A vibratory feeder stands on four rubber mounts. This plate joins the mounts to the customer's stand.

Datum: plate centre at the stand face; angles anticlockwise from x, seen from above.
- Stand: flat, with two M8 bolts 172 mm apart, at 112.5° and 292.5°.
- Mounts: 25 mm across, standing on the plate at radius 70, at 52.5°, 142.5°, 232.5° and 322.5°. Each has an M6 bush 8 deep, screwed from below.
- Above: the feeder's base, 195 mm across, 4 mm clear of the plate. Over each M8 bolt it has a pocket for the head and its key, open below and outward from radius 73, 30 wide at the inner end and 45.5 high.
- Four M6 screw heads under that base, at (±20, ±22.5), must be reached from below and hang 2 mm into the plate's level.
- An earth lead comes from the middle to an M4 screw at (-58, 0). Lug, washer and head stack 5.3 high.
- Nothing may stand proud of the stand face.
- Load: about 160 N, with vibration. Indoors, dry.
- 300 a year.

Everything that fastens from below has to disappear into the plate, and that sets its thickness. An M6 head is 6 high, so the counterbores are 6.5 deep. In 12 mm plate 5.5 remains under the head, and an M6 x 12 screw reaches 6.5 into the 8 mm bush.

S235 plate is laser-cut to a 200 mm disc, which carries the mounts with room outside them for the bolts. A 96 mm opening lets a key reach the four screws in the middle and clears their heads. The two 9 mm slots run out to the edge, with their inner ends centred 172 apart, so they take bolts that stand a little wide.

A recess 16 wide and 6.5 deep runs from the opening to the earth screw, so the lug and its lead lie clear of the stand. The M4 thread is cut in the 5.5 left above it. The plate is painted black against rust, except for the M4 thread and a 12 mm circle round it. These are masked and stay bare, because paint under the lug would insulate the earth.

CAD program (OpenSCAD, mm):

```openscad
// Floor plate.

$fn = 96;

CLEAR = [[3, 3.4], [4, 4.5], [5, 5.5], [6, 6.6], [8, 8.5], [10, 11]];
QUARTERS = [0, 90, 180, 270];

function polar(r, angle) = r * [cos(angle), sin(angle)];

FLOOR_D = 200;
FLOOR_T = 12;
FLOOR_EDGE = 0.5;
SLOT_W = 9;  // two slots for M8 hold-down bolts (ISO 273, medium)
SLOT_SPAN = 172;
ACCESS_D = 96;  // opening that reaches the four screws under the base
SINK_D = 11;  // counterbore of the M6 cap screws
SINK_H = 6.5;
BOND_AT = [-58, 0];  // recess underneath for the earth lead that bridges the rubber mounts
BOND_W = 16;
POCKET_TURN = 22.5;
SLOT_ANGLES = [POCKET_TURN + 90, POCKET_TURN + 270];
MOUNT_R = 70;
MOUNT_TURN = 30;
MOUNTS = [for (a = QUARTERS) polar(MOUNT_R, POCKET_TURN + MOUNT_TURN + a)];
EPS = 0.01;

// centred slot along x, length over the round ends
module slot(length, width) {
    hull()
        for (side = [-1, 1])
            translate([side * (length - width) / 2, 0])
                circle(d = width);
}

module plate() {
    rotate_extrude($fn = 360)
        polygon([
            [0, 0],
            [FLOOR_D / 2, 0],
            [FLOOR_D / 2, FLOOR_T - FLOOR_EDGE],
            [FLOOR_D / 2 - FLOOR_EDGE, FLOOR_T],
            [0, FLOOR_T]
        ]);
}

// openings through the plate
module openings() {
    translate([0, 0, -EPS])
        linear_extrude(FLOOR_T + 2 * EPS) {
            circle(d = ACCESS_D, $fn = 360);
            for (a = SLOT_ANGLES)
                rotate(a)
                    translate([FLOOR_D / 2, 0])
                        slot(FLOOR_D - SLOT_SPAN + SLOT_W, SLOT_W);
            for (p = MOUNTS)
                translate(p)
                    circle(d = lookup(6, CLEAR));
            translate(BOND_AT)
                circle(d = 4);
        }
}

// counterbores and earth lead recess, from underneath
module recesses() {
    translate([0, 0, -EPS])
        linear_extrude(SINK_H + EPS) {
            for (p = MOUNTS)
                translate(p)
                    circle(d = SINK_D);
            translate([-ACCESS_D / 2, 0])
                slot(2 * (-ACCESS_D / 2 - BOND_AT[0]) + BOND_W, BOND_W);
        }
}

difference() {
    plate();
    openings();
    recesses();
}
```
